The rear door of an outdoor control cabinet has to keep out splashing water and dust to IP54, and it is opened for service. The door is a flat sheet of 636 x 308 mm over an opening of 600 x 272 mm, both on the same centre. Eighteen M4 screws hold it, on a line of 618 x 290 mm: seven along each long side including the corners, and two more on each short side. A round spacer on every screw, 8 mm across and 2 mm high, sets the gap between door and wall. Design the seal for that gap; 20 a year are wanted.

Thin sheet doors bow between their screws, so the seal must be soft and still press where the gap opens a little. I choose closed-cell foam, which does not soak up water, 3 mm thick. The spacers stop the door at 2 mm, so the foam is squeezed by a third however hard the screws are tightened.

It is cut in one piece from sheet, as a frame with no joints that could leak. The frame fills the whole 18 mm between the opening and the door's edge. The 18 holes are 8 mm, to fit round the spacers, and lie in the middle of the band. That leaves 5 mm of foam on each side, so water that gets past the outer strip at a screw still meets the inner one. The corners are rounded, 8 mm outside and 6 mm inside.

CAD program (FreeCAD, mm):

```python
"""Door gasket."""

import math
import FreeCAD as App
import Part
from FreeCAD import Vector

HATCH_RIM = 18
HATCH_PITCH = 110
FOAM_T = 3
HATCH_STOP = (8, 4.2, 2)
DOOR_OPENING = (600, 272)


def rounded(a, b, r, height):
    """A centred plate with rounded upright corners."""
    plate = Part.makeBox(a, b, height, Vector(-a / 2, -b / 2, 0))
    return plate.makeFillet(r, [e for e in plate.Edges if e.BoundBox.ZLength > height / 2])


def hatch_screws(opening, z):
    a, b = (size + HATCH_RIM for size in opening)
    along, up = (math.ceil(size / HATCH_PITCH) for size in (a, b))
    half = [(a * (k / along - 0.5), b / 2) for k in range(along + 1)]
    half += [(a / 2, b * (k / up - 0.5)) for k in range(1, up)]
    return [Vector(s * x, s * y, z) for s in (-1, 1) for x, y in half]


opening = DOOR_OPENING

gasket = rounded(*(size + 2 * HATCH_RIM for size in opening), 8, FOAM_T)
gasket = gasket.cut(rounded(*opening, 6, FOAM_T))
gasket = gasket.cut([Part.makeCylinder(HATCH_STOP[0] / 2, FOAM_T, p) for p in hatch_screws(opening, 0)])

result = gasket
Part.show(result)
```
